Under a laser cutting table, two slag hoppers lean together over a fume duct and leave a triangular tunnel. This part closes one end of that tunnel, so that the extractor draws only through the hoppers' slots. Measured from the middle of the duct's flat top, which is 200 mm wide with rounded edges, the hopper walls stand 99 mm to each side at the duct and meet 153 mm above it. The hoppers are lowered in from above after this part is in place, and must not catch on it. On each side up to three 5 mm air tubes pass through, 34, 42 and 50 mm from the middle and 29 mm up, in a rubber grommet for a 28 x 12 mm opening. It meets hot dust and a draught, but no other load. 1,800 are needed a year.

The piece only has to fill a triangle and stay there, so I cut it flat from 3 mm S235 by laser and weld it to the duct. It needs no folds.

The hoppers come in later, so I don't fit it tight. The base is 190 mm wide against 198 between the walls, and the sides run nearly parallel to them, about 4 mm away. That gap leaks a little air, which costs less than a hopper that jams. The tip would come to 146 mm; a 3 mm radius takes it to about 143, some 10 mm under the ridge.

Two openings of 28 x 12 mm with 5 mm corners sit 42 mm from the middle and 29 mm up, centred on the tubes. At the height of their upper edge about 16 mm of plate is left beside them. The piece is symmetrical, so it can't be welded in the wrong way round.

The part in CadQuery (millimetres):

```python
"""Duct baffle. Two of them close the tunnel under two hoppers, one at each end, so that the extractor draws through the hoppers' slots."""

import cadquery as cq

STOUT = 3
DUCT_Z = (240, 420)
SHIELD_X = 795
HOPPER_X, HOPPER_Z, OUTLET = SHIELD_X / 2, (165, 575), (260, 300)
HOSE_X = 42
HOSE_Z = DUCT_Z[1] + 29
AIR_WINDOW = w, h, r = 28, 12, 5
BAFFLE_WINDOWS = [(-HOSE_X, 0), (HOSE_X, 0)]

apex = HOPPER_Z[1] - DUCT_Z[1] - 9
half = round(apex * (HOPPER_X - OUTLET[0] / 2) / (HOPPER_Z[1] - HOPPER_Z[0]))

windows = (
    cq.Workplane("XY", origin=(0, 0, HOSE_Z - DUCT_Z[1]))
    .pushPoints(BAFFLE_WINDOWS)
    .box(w, STOUT, h)
    .edges("|Y")
    .fillet(r)
)

result = (
    cq.Workplane("XZ", origin=(0, STOUT / 2, 0))
    .polyline([(-half, 0), (half, 0), (0, apex)])
    .close()
    .extrude(STOUT)
    .edges(">Z")
    .fillet(3)
    .cut(windows)
)
```
